Two of these cross a garden tool rack above its base and keep upright handles from leaning. Handles up to 38 mm thick pass down 30 mm behind the front face, at the middle and 127 mm each side of it; at ±257 mm there may be two 30 mm handles side by side. Two uprights lie against the front face, held by M8 bolts at ±251.5 and ±326.5 mm, 22 mm below the top, with tips 10 mm behind the face. Braking pushes the tools forward with 120 N, and short tools hang here by their heads. The bar may be up to 700 mm long and 60 mm deep. The rack stays outdoors and is lifted by hand. Yearly number: 4,000.

The job needs a pierced shelf and a front wall to bolt through, so an angle does it: 57 mm deep, 39 mm high and 682 mm long. It is laser-cut from 1.2 mm S355 and folded, which keeps mass down high on the rack.

Three 44 mm holes and two slots of 74 x 41 mm take the handles. The slots start 10 mm behind the face, where the bolts end.

Each end has a tab folded back under the shelf. It ties shelf to wall. The corners are mitred, with a 0.2 mm gap between tab and shelf for the weld, and the tab's free edge is a smooth curve.

Four 10.5 mm holes in the wall locate M8 weld nuts. The bar can then be bolted on from the front with one spanner. Once corners and nuts are welded, it is painted against rust, with the nuts' threads plugged.

CAD program (CadQuery, mm):

```python
"""Shelf bar. A front wall with its shelf and end tabs folded back; the corners are mitred, and welded shut with the seams."""

import cadquery as cq

THIN_SHEET = 1.2  # thickness of the bar's sheet
THIN_BEND_R = 2
SEAM = 0.2  # the gap that a corner weld closes; no bead is drawn
WIDTH = 682
BAR_DEPTH = 57
SHELF_H = 39
TAB_FLAT = 14  # straight foot of a shelf's end tab
TOOL_Y = 30
TOOL_PITCH = 127
SHELF_HOLE = 44
SLOT_X, SLOT_L = 257, 74
SLOT_Y, SLOT_W = 30.5, 41  # clear of the bend and of the bolts' tips
UPRIGHT_X = 289
BOLT_SPAN = 75
SHELF_BOLT_DROP = 22
PILOT_D = 10.5
BOLT_XS = [s * UPRIGHT_X + k * BOLT_SPAN / 2 for s in (-1, 1) for k in (-1, 1)]


def pierced(part, sheet, tool_hole, bolt_drops):
    """A crossbar with its tool openings and the pilot holes of its weld nuts. Origin: middle of the top front edge."""
    tool_holes = (
        cq.Workplane("XY")
        .pushPoints([(n * TOOL_PITCH, TOOL_Y) for n in (-1, 0, 1)])
        .circle(tool_hole / 2)
        .extrude(-sheet)
    )
    slots = (
        cq.Workplane("XY")
        .pushPoints([(-SLOT_X, SLOT_Y), (SLOT_X, SLOT_Y)])
        .slot2D(SLOT_L, SLOT_W)
        .extrude(-sheet)
    )
    pilots = (
        cq.Workplane("XZ")
        .pushPoints([(x, -drop) for x in BOLT_XS for drop in bolt_drops])
        .circle(PILOT_D / 2)
        .extrude(-sheet)
    )
    return part.cut(tool_holes).cut(slots).cut(pilots)


outer, mitre = THIN_BEND_R + THIN_SHEET, THIN_BEND_R - SEAM
tip = (BAR_DEPTH, -THIN_SHEET - SEAM)

shelf = (
    cq.Workplane("XY", origin=(0, 0, -SHELF_H))
    .box(WIDTH, BAR_DEPTH, SHELF_H, centered=(True, False, False))
    .faces("<Y")
    .edges("not <Z")
    .fillet(outer)
    .faces(">Y or <Z")
    .shell(-THIN_SHEET)
)

corner = (
    cq.Workplane("XZ", origin=(WIDTH / 2 - outer, 0, -outer))
    .polyline([(0, 0), (outer, mitre), (outer, outer), (mitre, outer)])
    .close()
    .extrude(-outer)
)
seams = (
    cq.Workplane("XY")
    .pushPoints([(s * WIDTH / 2, 0, -THIN_SHEET - SEAM) for s in (-1, 1)])
    .box(2 * THIN_SHEET, 2 * BAR_DEPTH, SEAM, centered=(True, True, False))
)

# the tabs' rounded outline
outline = (
    cq.Workplane("YZ")
    .moveTo(*tip)
    .lineTo(BAR_DEPTH, 0)
    .lineTo(0, 0)
    .lineTo(0, -SHELF_H)
    .lineTo(TAB_FLAT, -SHELF_H)
    .tangentArcPoint(tip, relative=False)
    .close()
    .extrude(WIDTH / 2, both=True)
)

shelf = shelf.cut(corner).cut(corner.mirror("YZ", (0, 0, 0))).cut(seams).intersect(outline)

result = pierced(shelf, THIN_SHEET, SHELF_HOLE, [SHELF_BOLT_DROP])
```
